- Turning platform of a tabletop robot, 0.75 kg with all it carries; 10,000 a year.
- Heights from the table, radii from the turning axis, front at 270°.
- Below: steel track ring, 115 to 131 mm across, top 50.5 high, on rollers. Bearing 20 x 32 x 7, from 46 to 53 high: it only centres, sliding 0.4 mm each way, and holds the base when lifted. A 1 mm steel plate, 53.4 high, keeps it in from above: three screws at radius 20.8, at 90, 210 and 330°. The base has an end stop at 210°, radius 67 to 70, 8° wide, top 49.8 high: with a lug on the deck it ends the turn at 172° either way.
- Above: motor, shaft down at radius 38.5, 315°, boss 9 mm, screws 35 apart, 8 outward. Circuit board 56 high, holes at radius 65.5, 166.5 and 253.5°, and at radius 33.5, 210°. Light barrier, screw at radius 34.6, 150°, with a 2 mm peg 11 inward. Cable clamp 62 high, screw at radius 31.1, 273.5°.
- Collar bosses 66 high, radius 54, at 30, 150 and 270°.
- Two uprights, feet 8.5 x 24 mm, starting 12.5 mm either side of centre and 24 mm behind it, joined blind. Each has screw holes 29 and 43 mm behind centre and a peg's hole at 36, all in the middle of its width.
- Microphone boots 8.4 mm, 64.4 high, radius 76, at 90, 210 and 330°; motion sensor 24 x 24 x 2.6 in front, 69 mm from centre, under a rib of the collar.
- Bowl ends 57.6 high, collar starts 58.8, both 80.3 inside radius: hide the gap.

So many neighbours meet here that one moulding pays: a 2.5 mm plate in PC-ABS, tougher and more heat-resistant than plain ABS beside a motor.

The bearing seat is the one precise feature. It is moulded undersize and bored to 32.04 mm, because a moulded ring would not be round enough. The seat is 7.8 mm long for a 7 mm bearing, which gives the 0.4 mm slide each way. A 1.5 mm shoulder below catches the outer ring when the robot is lifted.

The rim turns up about 1 mm inside the bowl and spreads into the collar, so the waist gap shows a lip and not the inside.

The deck meets the uprights blind. Ramps 8 mm high catch their feet from 3.5 mm off and lead them onto 3 mm pegs. Slotted holders press the microphone boots outward, and two grooves hold the motion sensor without screws.

CAD program (build123d, mm):

```python
"""Deck."""

import math
from build123d import *

BALL_Z = 137
DRAFT = 0.75
PLATE = 2.5
RIB = 1.5
LEAD = 0.3  # lead-in chamfer
ROOT = 0.5  # blend at the foot of ribs and bosses
PLAY = 0.2  # between moulded faces that slip together
BIG, SMALL = 2.9, 2.2  # thread-forming screws
M3 = 3
PILOT = {BIG: 2.3, SMALL: 1.7}
CLEAR = {BIG: 3.2, SMALL: 2.5, M3: 3.4}
BOSS = {BIG: 6.4, SMALL: 4.8}
WELL_D, WELL_TUBE_D, WELL_CUP = 6.4, 9.4, 1.2
PEG_D, PEG_H = 3, 2
BOWL_TOP = 57.6
HARNESS_Z = (29.5, 64)
CLAMP_BORE = 2.4
CLAMP_T = 0.8
CLAMP_REACH = 6.2
CLAMP_H = CLAMP_BORE / 2 + CLAMP_T
MODULE = 0.8
PAN_TEETH = 72
PAN_PINION_TEETH = 24
PAN_CENTRES = MODULE * (PAN_TEETH + PAN_PINION_TEETH) / 2 + 0.1  # opened, so that moulded teeth never bind
BEARING_OD = 32
BEARING_W = 7
SHOULDER_D = 28.6
SEAT_STOCK = 0.3
RELIEF = (0.2, 0.8, 1.4)
SLIDING_PLAY, END_FLOAT = 0.04, 0.4  # the rollers alone set the deck's height: the bearing centres it, and its outer ring slides this far each way
DECK_Z, DECK_RIM_R, DECK_RIM_Z, DECK_KNEE_Z = 50.5, 80, 60, 56
DECK_TOP = DECK_Z + PLATE
BEARING_Z = DECK_TOP - BEARING_W
SHOULDER_Z, RETAINER_Z = BEARING_Z - END_FLOAT, DECK_TOP + END_FLOAT
DECK_BOTTOM = SHOULDER_Z - 1.5
RETAINER_SCREW_R = 20.8
RETAINER_ANGLE = 90
TRACK_RING = (57.6, 65.4)
STOP_R, STOP_ANGLE, STOP_HALF = (67, 70), 210, 4
PAN_MOTOR_ANGLE, PAN_HOME_ANGLE, PAN_HOME_R = 315, 150, 34.6
MOTOR_OFFSET = 8
MOTOR_LUGS = 35
MOTOR_BOSS_D = 9
BARRIER_PEG_AT, BARRIER_PEG_D = 11, 2
MIC_Z = 64.4
MIC_ANGLES = (330, 210, 90)
COLLAR_SCREW_R, COLLAR_SCREW_ANGLE, COLLAR_JOINT_Z = 54, 30, 66
BOOT_D = 8.4
BOOT_AT = 76
BOOT_SQUEEZE = 0.5
RADAR, RADAR_Y = (24, 2.6, 24), -69
DRIVER_Z = 56
DRIVER_ANGLE = 210
DRIVER_SCREWS = ((65.5, -43.5), (65.5, 43.5), (33.5, 0))
DECK_CLAMP_R, DECK_CLAMP_ANGLE = 30.5, 262
RAMP_REACH, RAMP_H, RAMP_PLAY, RAMP_X = 3.5, 8, 0.3, 19
UPRIGHT_X = 12.5
UPRIGHT_W = 8.5
UPRIGHT_FOOT = DECK_TOP - BALL_Z
UPRIGHT_OUTLINE = ((-7.9, 0), (-14.2, -52.5), (7.2, -59), (8.4, -68), (24, -73), (24, UPRIGHT_FOOT - 5), (48, UPRIGHT_FOOT - 5), (48, -76), (35, -54), (7, 3.5))
UPRIGHT_SCREWS = (29, 43)
UPRIGHT_PEG = 36


def polar(radius, degrees):
    return radius * math.cos(math.radians(degrees)), radius * math.sin(math.radians(degrees))


def lean(height, degrees=DRAFT):
    return abs(height) * math.tan(math.radians(degrees))


def turned(*corners):
    """A solid of revolution about Z through (radius, height) corners."""
    with BuildPart() as solid:
        with BuildSketch(Plane.XZ):
            with BuildLine():
                Polyline(*corners, close=True)
            make_face()
        revolve(axis=Axis.Z)
    return solid.part


def peg(d, tip, root, draft=DRAFT):
    """A boss or core pin along Z, d across at its tip and wider toward its root."""
    return turned((0, tip), (d / 2, tip), (d / 2 + lean(root - tip, draft), root), (0, root))


def bore(d, mouth, end):
    """A straight hole along Z with a lead-in at its mouth."""
    return turned((0, mouth), (d / 2 + LEAD, mouth), (d / 2, mouth + math.copysign(LEAD, end - mouth)), (d / 2, end), (0, end))


def pilot(screw, mouth, end):
    """The cored hole for a thread-forming screw, with a lead-in and the least draft."""
    r = PILOT[screw] / 2 + 0.04
    return turned((0, mouth), (r + LEAD, mouth), (r, mouth + math.copysign(LEAD, end - mouth)), (r - lean(end - mouth, 0.55), end), (0, end))


def dowel(foot, way=1):
    """A moulded locating peg with a chamfered tip."""
    tip = foot + way * PEG_H
    return turned((0, foot), (PEG_D / 2, foot), (PEG_D / 2, tip - way * LEAD), (PEG_D / 2 - LEAD, tip), (0, tip))


def drafted(sketch, root, tip, angle=DRAFT):
    """A sketch raised from the height root to the height tip, narrowing by the draft angle."""
    way = (0, 0, math.copysign(1, tip - root))
    with BuildPart() as solid:
        extrude(Pos(0, 0, root) * sketch, amount=abs(tip - root), dir=way)
        if angle:
            draft(solid.faces().filter_by(lambda face: abs(face.normal_at().Z) < 0.01), Plane((0, 0, root), z_dir=way), angle)
    return solid.part


def feet(part, height, inner=0, outer=200):
    """The inside corners that lie in the level plane at this height, between two radii."""
    level = [edge for edge in part.edges() if all(abs((edge @ t).Z - height) < 0.001 for t in (0, 0.5, 1))]
    return [edge for edge in level if inner < math.hypot((edge @ 0).X, (edge @ 0).Y) < outer and edge.is_interior]


def oblong(length, width, x=0, y=0, corner=0):
    with BuildSketch() as outline:
        with Locations((x, y)):
            RectangleRounded(length, width, corner) if corner else Rectangle(length, width)
    return outline.sketch


def outline(corners, radius=0):
    with BuildSketch() as shape:
        with BuildLine():
            Polyline(*corners, close=True)
        make_face()
        if radius:
            fillet(shape.vertices(), radius)
    return shape.sketch


def arc_strip(inner, outer, start, end, corner=0):
    """The part of a ring between two angles."""
    with BuildSketch() as strip:
        with BuildLine():
            for radius in (inner, outer):
                ThreePointArc(*(polar(radius, angle) for angle in (start, (start + end) / 2, end)))
            for angle in (start, end):
                Line(polar(inner, angle), polar(outer, angle))
        make_face()
        if corner:
            fillet(strip.vertices(), corner)
    return strip.sketch


def well_tube(joint, root):
    """The tube of a screw well; its end cups the boss that it is screwed to."""
    return peg(WELL_TUBE_D, joint + WELL_CUP, root, 1)


def well_bore(joint, mouth):
    """The well, the screw's hole through its floor, and the cup above."""
    seat, cup = joint - PLATE, BOSS[BIG] / 2 + PLAY
    return turned((0, mouth), (WELL_D / 2 + lean(seat - mouth, 1), mouth), (WELL_D / 2, seat), (CLEAR[BIG] / 2, seat),
                  (CLEAR[BIG] / 2, joint), (cup, joint), (cup + LEAD, joint + WELL_CUP), (0, joint + WELL_CUP))


def around(radius, count, start=0):
    return [polar(radius, start + 360 * k / count) for k in range(count)]


COLLAR_SCREWS = around(COLLAR_SCREW_R, 3, COLLAR_SCREW_ANGLE)
UPRIGHT_MID = UPRIGHT_X + UPRIGHT_W / 2
FOOT_SCREWS = [(side * UPRIGHT_MID, y) for side in (1, -1) for y in UPRIGHT_SCREWS]


def bearing_seat(radius, mouth, shoulder, metal):
    """A turned seat from its lead-in to the relief at its shoulder; metal is 1 for a bore and -1 for a shaft."""
    (deep, flat, ramp), back = RELIEF, math.copysign(1, mouth - shoulder)
    return [(radius + metal * ROOT, mouth), (radius, mouth - back * ROOT), (radius, shoulder + back * ramp),
            (radius + metal * deep, shoulder + back * flat), (radius + metal * deep, shoulder)]


RETAINER_SCREWS = around(RETAINER_SCREW_R, 3, RETAINER_ANGLE)
DRIVER_HOLES = [polar(radius, DRIVER_ANGLE + angle) for radius, angle in DRIVER_SCREWS]
DECK_CLAMP_AT = Rot(0, 0, DECK_CLAMP_ANGLE) * Pos(DECK_CLAMP_R, CLAMP_REACH, HARNESS_Z[1] - CLAMP_H) * Rot(0, 0, 90)
PAN_MOTOR_AT = Rot(0, 0, PAN_MOTOR_ANGLE) * Pos(PAN_CENTRES, 0, DECK_TOP)
MOTOR_HOLES = [(MOTOR_OFFSET, side * MOTOR_LUGS / 2) for side in (-1, 1)]
PAN_MOTOR_SCREWS = [tuple((PAN_MOTOR_AT * Pos(*hole)).position)[:2] for hole in MOTOR_HOLES]
DECK_SEAT = bearing_seat((BEARING_OD + SLIDING_PLAY) / 2, RETAINER_Z, SHOULDER_Z, 1)
RIM_MIDDLE = ((DECK_RIM_R - 3.4, DECK_Z + PLATE / 2), (DECK_RIM_R - 1.8, DECK_KNEE_Z), (DECK_RIM_R - 1.6, BOWL_TOP), (DECK_RIM_R - 0.7, DECK_RIM_Z - 0.5))


def ramp():
    """A rib that funnels an upright's foot onto its peg; the foot's face is at x = 0."""
    top = (RAMP_PLAY + RAMP_REACH, DECK_TOP + RAMP_H)
    with BuildPart() as rib:
        add(drafted(oblong(RAMP_REACH + 1, RIB + 0.2, x=RAMP_PLAY + (RAMP_REACH + 1) / 2), DECK_TOP, top[1]))
        extrude(Plane.XZ * outline([(RAMP_PLAY, DECK_TOP + PEG_H + 1), top, (0, top[1])]), amount=RIB, both=True, mode=Mode.SUBTRACT)
    return rib.part


def deck_blank():
    """The turning platform as moulded. Its rim is the lip in the waist gap: it runs 1 mm inside the bowl and spreads into the collar."""
    stock, housing = BEARING_OD / 2 - SEAT_STOCK, BEARING_OD / 2 + 2.2
    with BuildPart() as deck:
        add(turned((SHOULDER_D / 2, DECK_BOTTOM), (housing, DECK_BOTTOM), (housing + 0.1, DECK_Z), (DECK_RIM_R - 2.8, DECK_Z), (DECK_RIM_R - 0.9, DECK_KNEE_Z),
                   (DECK_RIM_R - 0.8, BOWL_TOP + 0.4), (DECK_RIM_R, DECK_RIM_Z - 0.5), (DECK_RIM_R - 0.4, DECK_RIM_Z), (DECK_RIM_R - 2.2, DECK_RIM_Z),
                   (DECK_RIM_R - 2.8, DECK_KNEE_Z + 0.4), (DECK_RIM_R - 4, DECK_TOP), (housing + END_FLOAT, DECK_TOP), (housing, RETAINER_Z), (stock + 0.1, RETAINER_Z),
                   (stock, SHOULDER_Z + SEAT_STOCK), (SHOULDER_D / 2, SHOULDER_Z + SEAT_STOCK)))
        with Locations(*RETAINER_SCREWS):
            add([peg(BOSS[SMALL] + 0.8, BEARING_Z, DECK_Z), peg(BOSS[SMALL] + 1.6, RETAINER_Z, DECK_TOP, 30)])
            add(pilot(SMALL, RETAINER_Z, BEARING_Z), mode=Mode.SUBTRACT)
        with Locations(*PAN_MOTOR_SCREWS, polar(PAN_HOME_R, PAN_HOME_ANGLE)):
            add(peg(BOSS[BIG], DECK_BOTTOM, DECK_Z))
            add(pilot(BIG, DECK_TOP, DECK_BOTTOM), mode=Mode.SUBTRACT)
        with Locations(polar(PAN_HOME_R - BARRIER_PEG_AT, PAN_HOME_ANGLE)):
            add(bore(BARRIER_PEG_D + PLAY, DECK_TOP, DECK_Z), mode=Mode.SUBTRACT)
        with Locations(polar(PAN_CENTRES, PAN_MOTOR_ANGLE)):
            add(bore(MOTOR_BOSS_D + PLAY, DECK_TOP, DECK_Z), mode=Mode.SUBTRACT)
        with Locations(*DRIVER_HOLES):
            add(peg(BOSS[SMALL], DRIVER_Z, DECK_TOP))
            add(pilot(SMALL, DRIVER_Z, DECK_Z), mode=Mode.SUBTRACT)
        with Locations(*COLLAR_SCREWS):
            add(well_tube(COLLAR_JOINT_Z, DECK_TOP))
            add(well_bore(COLLAR_JOINT_Z, DECK_Z), mode=Mode.SUBTRACT)
        with Locations(*FOOT_SCREWS):
            add(bore(CLEAR[BIG], DECK_TOP, DECK_Z), mode=Mode.SUBTRACT)
        with Locations((UPRIGHT_MID, UPRIGHT_PEG), (-UPRIGHT_MID, UPRIGHT_PEG)):
            add(dowel(DECK_TOP))
        front, back = (y for y, z in UPRIGHT_OUTLINE if z < UPRIGHT_FOOT)
        for side in (-1, 1):  # ribs beside the uprights' feet, and ramps all round them
            add(drafted(oblong(RIB + 0.3, 48, x=side * (UPRIGHT_X + UPRIGHT_W + 1.4), y=45), DECK_TOP, DECK_TOP + PEG_H + 0.5))
            with Locations(*(Pos(side * (UPRIGHT_X + UPRIGHT_W), y) * Rot(0, 0, 90 - 90 * side) for y in UPRIGHT_SCREWS),
                           Pos(side * RAMP_X, front) * Rot(0, 0, -90), Pos(side * RAMP_X, back) * Rot(0, 0, 90)):
                add(ramp())
        *clamp, clamp_z = DECK_CLAMP_AT.position
        with Locations(tuple(clamp)):
            add(peg(BOSS[BIG], clamp_z, DECK_TOP))
            add(pilot(BIG, clamp_z, DECK_TOP - 1), mode=Mode.SUBTRACT)
        inner, outer, wall, back, front = BOOT_D / 2 - 0.2, BOOT_D / 2 + 1.7, BOOT_AT + BOOT_SQUEEZE, BOOT_AT - 1.5, DECK_RIM_R - 1
        cradle = outline([(back, -outer), (front, -outer), (front, -inner), (wall, -inner), (wall, inner), (front, inner), (front, outer), (back, outer)])
        with BuildPart(mode=Mode.PRIVATE) as holder:  # presses a microphone's boot on the collar, and is slotted for its lead
            add(drafted(cradle, DECK_TOP - 0.5, MIC_Z + 3.5))
            add(drafted(oblong(6, 2.6, x=back), MIC_Z + 4, MIC_Z - 1.5), mode=Mode.SUBTRACT)
            add(turned((0, RIM_MIDDLE[0][1]), *RIM_MIDDLE, (DECK_RIM_R, 70), (0, 70)), mode=Mode.INTERSECT)
        for angle in MIC_ANGLES:
            add(Rot(0, 0, angle) * holder.part)
        with BuildPart(mode=Mode.PRIVATE) as guide:  # a groove for each edge of the motion sensor
            add(drafted(oblong(4.5, RADAR[1] + 3.8, x=RADAR[0] / 2 - 0.25, y=RADAR_Y), DECK_TOP, DECK_TOP + 10))
            add(drafted(oblong(RADAR[0] + 0.4, RADAR[1] + 0.4, y=RADAR_Y), DECK_TOP + 10, DECK_TOP), mode=Mode.SUBTRACT)
        add([guide.part, mirror(guide.part, Plane.YZ, mode=Mode.PRIVATE)])
        with PolarLocations(0, 3, 90):  # these centre the track
            add(drafted(arc_strip(TRACK_RING[0] - 1.8, TRACK_RING[0] - 0.3, -20, 20), DECK_Z, DECK_Z - 0.8, 10))
        add(drafted(arc_strip(*STOP_R, STOP_ANGLE - 180 - STOP_HALF, STOP_ANGLE - 180 + STOP_HALF), DECK_Z, DECK_Z - 3))
        fillet(feet(deck.part, DECK_Z, outer=COLLAR_SCREW_R), ROOT)
    return deck.part


with BuildPart() as deck:
    add(deck_blank())
    add(turned(*DECK_SEAT, (0, SHOULDER_Z), (0, RETAINER_Z)), mode=Mode.SUBTRACT)

result = deck.part
```
